A rotary evaporator condenses solvent vapour on a cooled coil in an upright glass column. This part closes the column's top and brings in every hose. Heights run from the column's upper end, other distances from its axis.

- Column: 82 mm outside, 77.4 mm bore. The joint is permanent and vacuum-tight.
- Coil: its turns end 8 mm below the datum. Its two ends, 8 mm glass tubes, run level and parallel toward the rear at height 14, 18 mm each side of the axis, and stop 42 mm out.
- Hoses: two for coolant at 3 bar, one for vacuum, all leaving toward the rear. Each has a GL14 screw cap, 20 mm across, that reaches 11 mm back from the rim.
- Top opening: for venting and rinsing, under a GL25 screw cap.
- Vapour enters the column below the coil, and must pass the whole coil before it reaches the vacuum hose.
- 10 mbar inside; common solvents.
- 800 pieces yearly.

The dome must fuse to a glass column and a glass coil, so it is the same borosilicate, worked on a lathe and annealed.

Its wall is 2.3 mm, like the column's, so that the seam heats evenly. Outside air puts 0.1 × 41 / 2.3 = 1.8 MPa in the cylinder, against 7 allowed. Rounded shoulders lead up to the top neck, which has a GL25 thread and an 18 mm bore.

The coolant necks' bores open in the wall 34 mm toward the rear. Coil ends 42 mm out therefore sit 8 mm deep, enough to fuse them. Bores of 8 mm throughout would be no wider than the tubes, which leaves no play to slide both in. Each bore is therefore 9 mm wide from the wall to 43 mm out, and 8 mm from there to the rim; the hot neck is then shrunk onto the tube. Outside, the necks' rims stand 62 mm out, which keeps the caps about 11 mm clear of the column. With 1 mm lost to the thread, 3 bar gives 0.3 × 4 / 2 = 0.6 MPa.

The vacuum neck branches from the side of the top neck at height 57. That is above every turn of the coil, so vapour has to pass them first. It also leaves the top free for venting.

The model, in build123d:

```python
"""Condenser dome. The column's axis is z, its upper end lies at z = 616, and the rear is +y."""

from build123d import *

COLUMN_R = 41
COLUMN_SEAM = 616
COLUMN_TOP = 704
COIL_D = 8
GL14 = 14
GL25 = 25
COOLANT_X, COOLANT_Z, VACUUM_Z = 18, 630, 673
COLUMN_WALL = 2.3
HOSE_NECKS = [(-COOLANT_X, 62, COOLANT_Z), (0, 36, VACUUM_Z), (COOLANT_X, 62, COOLANT_Z)]  # their rims
SOCKET_D, SOCKET_END = 9, 43  # play for the coil's ends, which stop 42 out
Y = Vector(0, 1, 0)
SUBTRACT = Mode.SUBTRACT


def outline(points):
    """A face through (x, y), rounded corners (x, y, radius) and arcs (x, y, x between, y between)."""
    with BuildSketch() as sketch:
        with BuildLine():
            for a, b in zip(points[-1:] + points, points):
                ThreePointArc(a[:2], b[2:], b[:2]) if len(b) == 4 else Line(a[:2], b[:2])
        make_face()
        for x, y, radius in (p for p in points if len(p) == 3):
            fillet(sketch.vertices().sort_by_distance((x, y, 0))[0], radius)
    return sketch.sketch


def spun(profile):
    """A closed profile of (r, z), revolved about z."""
    with BuildPart() as part:
        revolve(Plane.XZ * outline(profile), Axis.Z)
    return part.part


def filled(profile):
    """An open profile, closed to the axis and revolved."""
    return spun([(0, profile[0][1])] * (profile[0][0] > 0) + profile + [(0, profile[-1][1])] * (profile[-1][0] > 0))


def facing(at, way):
    return Plane(tuple(at), z_dir=tuple(way)).location


def hose_neck(z0, z1):
    """GL14, with a bore of 8."""
    return [(GL14 / 2, z0), (GL14 / 2, z1)], [(COIL_D / 2, z0 - 1), (COIL_D / 2, z1 + 1)]


def coil_neck(z0, z1):
    """A hose neck whose bore is wider where the coil's end slides in; it is shrunk onto the tube."""
    skin, bore = hose_neck(z0, z1)
    return skin, [(SOCKET_D / 2, z0 - 1), (SOCKET_D / 2, SOCKET_END), (COIL_D / 2, SOCKET_END), bore[-1]]


def dome():
    """Its neck is GL25."""
    return ([(COLUMN_R, COLUMN_SEAM), (COLUMN_R, 645, 12), (GL25 / 2, 656, 6), (GL25 / 2, COLUMN_TOP)],
            [(COLUMN_R - COLUMN_WALL, COLUMN_SEAM - 1), (COLUMN_R - COLUMN_WALL, 643.4, 9.7), (9, 654.6, 8), (9, COLUMN_TOP + 1)])


def dome_arms():
    return [(Vector(x, 0, z), Y, *(coil_neck(26, y) if x else hose_neck(5, y))) for x, y, z in HOSE_NECKS]


def blown(outer, inner, arms=()):
    with BuildPart() as part:
        add(filled(outer))
        for at, way, skin, _ in arms:
            add(facing(at, way) * filled(skin))
        add(filled(inner), mode=SUBTRACT)
        for at, way, _, bore in arms:
            add(facing(at, way) * filled(bore), mode=SUBTRACT)
    return part.part


result = blown(*dome(), dome_arms())
```
